Two upright members of a crane's rocker carry its pivot sleeve above a flat sole that is bolted across a truck's frame. Design one; both are the same.

Datum: the pivot's axis, x across the truck.
- Sleeve: 160 mm outside, through both members.
- Sole: 15 mm thick and 100 mm wide, from x = −446 to 680 mm, top face 111 mm below the axis. One member stands along each edge.
- Tie bolts hold the sole down at x = −310, −210, 550 and 650 mm.
- Load on the pivot: 242 kN up or down, shared by the two.
- Welded construction; road salt.
- 800 a year.

Each cheek takes 121 kN. The pivot sits nearer the left bolts, so the left side carries 84 kN and the right 37 kN, but over a longer arm. A beam on edge suits this, so I cut it by laser from 12 mm S355 plate.

The plate is deepest over the pivot, with 50 mm of metal above the sleeve. To the left it stays 161 mm deep. To the right it tapers to 115 mm at x = 360, where the moment is 37 kN × 0.24 m = 8.8 kNm. Together with its half of the sole, the section there bears about 200 MPa. A 200 mm radius at the end of the taper keeps a notch out of the upper edge.

The hole is 160.3 mm, so the sleeve slips through and is welded in. The lower edge is straight, for a plain fillet weld along the sole.

CAD program (CadQuery, mm):

```python
"""Rocker cheek; the pivot's axis is at x = 0, and z = 0 lies 1016 mm below it."""

import cadquery as cq

SEAM_GAP = 0.3
MOUNT = 890  # top of the truck's subframe
JOURNAL_Z = 1016
ROCKER_T = 15
ROCKER_ENDS = (-446, 680)
SLEEVE_D = 160
CHEEK_T = 12


def make_plate(edge, thickness, holes=()):
    """A flat plate from its corners and its holes (x, z, d); it grows from the XZ plane toward +y.

    A third number rounds that corner.
    """
    plate = cq.Workplane("XZ").polyline([p[:2] for p in edge]).close().extrude(-thickness)
    for x, z, radius in (p for p in edge if len(p) > 2):
        corner = cq.selectors.NearestToPointSelector((x, thickness / 2, z))
        plate = plate.edges(corner).fillet(radius)
    for x, z, d in holes:
        plate = plate.cut(cq.Workplane("XZ").center(x, z).circle(d / 2).extrude(-thickness))
    return plate


left, right, sole = *ROCKER_ENDS, MOUNT + ROCKER_T
edge = [(left, sole), (right, sole), (right, 1020), (360, 1020, 200), (100, 1116, 100), (45, 1146, 110), (-70, 1146, 110), (-122, 1066, 20), (left, 1066)]

result = make_plate(edge, CHEEK_T, [(0, JOURNAL_Z, SLEEVE_D + SEAM_GAP)])
```
